- Keeps the two bearings of a cord roller apart on their fixed axle.
- Datum: the inner face of the first bearing. The second bearing's inner face lies at 166 mm.
- Axle: 25 mm steel.
- Bearings: 6005 (25 × 47 × 12). Their inner rings are about 32 mm across at the face.
- The plastic roller turns round this part with a 32 mm bore.
- An M10 screw in the axle's end clamps rings and spacer together with up to 18 kN. The part doesn't turn.
- Salt spray and strong sun, with temperature swings of 40 K.
- 40 a year.

The length is the function: it must hold the inner rings 166 mm apart, or tightening the screw loads the bearings sideways. I use stainless tube, 26 mm inside and 30 outside, faced square to length on a lathe.

The bore slides over the 25 mm axle with 0.5 mm all round. The outside stays 1 mm clear of the turning roller, and within the 32 mm face of the inner rings, so it can't rub on the seals.

The ring section is 176 mm², so 18 kN gives 102 MPa, about half of what 304 bears before it yields. Over 40 K the spacer grows only 0.11 mm. A plastic one would creep under the clamp and let the screw go slack.

The part in FreeCAD (millimetres):

```python
"""Roller spacer."""

import FreeCAD as App
import Part
from FreeCAD import Vector

CORDS = 4
GROOVE_PITCH = 46
FLANGE_W = 6
ROLLER_L = CORDS * GROOVE_PITCH + FLANGE_W
ROLLER_BEARING = (25, 47, 12)


def make_sleeve(inside, outside, length):
    sleeve = Part.makeCylinder(outside / 2, length)
    return sleeve.cut(Part.makeCylinder(inside / 2, length))


result = make_sleeve(26, 30, ROLLER_L - 2 * ROLLER_BEARING[2])
Part.show(result)
```
